Links a flexible rubber root, under a drone's arm, to a fork with two spray nozzles. Measured downward in mm from the rod's upper end:

- Root: 13.8 bore, grips from 0 to 24. An M3 bolt crosses it at 14, along the arm.
- Fork: socket from 86 to 120, 14.8 wide at its mouth and 14.1 at its floor, which stops the rod. An M4 bolt crosses it at 113, square to the first bolt, and also holds a hose fitting.
- The liquid runs in a separate hose.
- Nozzles and fork weigh up to 0.2 kg, with their middle about 140 below the root's end. A 4 g shock sideways gives 8 N.
- Crops strike it; the root then bends away.
- Wet with crop chemicals all day.

The yearly need is 12,000.

Root and fork settle the outside at 14 mm and the length at 120 mm, so a sawn tube does it, with no mould. I choose PA6 because it stays light, doesn't corrode, and gives a little when a crop strikes it.

The rod bends most where it leaves the root: 8 N x 140 mm = 1.1 N m. With a 2 mm wall the section modulus is 199 mm3, which gives under 6 MPa, little even for damp nylon. The wall also has to bear the cross bolts' pressure.

Two cross holes, drilled in a jig, go right through: 3.1 mm for the upper bolt and 4.2 mm for the lower, at right angles to each other. They fix the fork's direction relative to the arm. The lower hole keeps 4.9 mm of material to the rod's end.

CAD program (build123d, mm):

```python
"""Drop rod, with z up and x along the arm. Its upper end, from which the brief measures, lies at z = -28."""

from math import radians, tan
from build123d import *

ROOT_BOLT_Z = -42
ROD_D, ROD_WALL, ROD_Z = 14, 2, (-28, -148)  # wall and ends
FORK_TEE_Z = -129
FITTING_EYE = 12
CUT = Mode.SUBTRACT
ALONG_X = Plane.YZ  # sketch axes y, z
ALONG_Y = Plane(origin=(0, 0, 0), x_dir=(0, 0, 1), z_dir=(0, 1, 0))  # sketch axes z, x


def slope(angle):
    return tan(radians(angle))


def box(x0, x1, y0, y1):
    return [(x0, y0), (x1, y0), (x1, y1), (x0, y1)]


def drawn(outline, plane, r=0):
    with BuildSketch(plane) as sketch:
        Polygon(*outline, align=None)
        if r:
            fillet(sketch.vertices(), r)
    return sketch.sketch


def posts(centres, d, z0, z1, taper=0, on=Plane.XY, mode=Mode.ADD):
    """Round bosses or holes, d across at z0, that narrow toward z1 by the taper."""
    high, way = abs(z1 - z0), Rot(X=0 if z1 > z0 else 180)
    upright = (Align.CENTER, Align.CENTER, Align.MIN)
    with Locations(*[on.location * Pos(x, y, z0) * way for x, y in centres]):
        if taper:
            Cone(d / 2, d / 2 - high * slope(taper), high, align=upright, mode=mode)
        else:
            Cylinder(d / 2, high, align=upright, mode=mode)


def holes(centres, d, z0, z1, taper=0, on=Plane.XY):
    posts(centres, d, z0, z1, taper, on, CUT)


def turned(profile, on=Plane.XY, mode=Mode.ADD):
    """A profile of (radius, height), revolved about the plane's normal."""
    revolve(drawn(profile, Plane(on.origin, on.x_dir, -on.y_dir)), Axis(on.origin, on.z_dir), mode=mode)


def tube(d, bore, z0, z1, on=Plane.XY):
    turned(box(bore / 2, d / 2, z0, z1), on)


ROD_PIN_Z = FORK_TEE_Z - FITTING_EYE

with BuildPart() as rod:
    tube(ROD_D, ROD_D - 2 * ROD_WALL, ROD_Z[1], ROD_Z[0])
    holes([(0, ROOT_BOLT_Z)], 3.1, -10, 10, on=ALONG_X)
    holes([(ROD_PIN_Z, 0)], 4.2, -10, 10, on=ALONG_Y)

result = rod.part
```
